A clear window covers the moving dial of a small table radio and gets wiped and touched. It lies in a half-round recess: an arc of 36.25 mm radius about a point 9 mm below the dial's axis, closed by a straight edge 5.75 mm below that axis, with corners of 1.25 mm radius. A flat dark mask, 1 mm thick, covers the floor of the recess, and the surrounding rim stands 2.7 mm above that floor. The scale is seen through the mask up to 23 mm from the axis, so nothing may distort or cloud the view there; 50,000 a year, used indoors.

The window has to stay clear and take wiping, so it is moulded in acrylic, which is harder than most clear plastics. Above the mask there is 1.7 mm to the rim. A thickness of 1.5 mm leaves the lens 0.2 mm below it, where the rim protects its edge.

The outline follows the recess with 0.25 mm of play all round, enough to drop in and be glued to the mask. Thickness is even over the whole face, so the view isn't bent and the moulding doesn't sink. The edge has 2 degrees of draft.

The gate needs a place where its stub won't foul the recess. The top of the arc is therefore cut to a flat 0.5 mm below the crown, 3.5 mm outside the part of the scale that is read.

CAD program (CadQuery, mm):

```python
"""Lens."""

import cadquery as cq

MASK_R = 36
MASK_DROP = 9
MASK_BASE = -5.5
LENS_T = 1.5
VESTIGE = 0.5


def half_round():
    """Outline of the mask, and of the lens before its top is cut flat, about the dial's axis."""
    return (
        cq.Sketch()
        .push([(0, -MASK_DROP)])
        .circle(MASK_R)
        .reset()
        .push([(0, MASK_BASE + MASK_R)])
        .rect(3 * MASK_R, 2 * MASK_R, mode="i")
        .reset()
        .vertices("<Y")
        .fillet(1)
        .reset()
    )


lens_top = MASK_R - MASK_DROP - VESTIGE
outline = (
    half_round()
    .push([(0, lens_top + MASK_R / 2)])
    .rect(3 * MASK_R, MASK_R, mode="s")
    .reset()
)

result = cq.Workplane("XY").placeSketch(outline).extrude(LENS_T, taper=2)
```
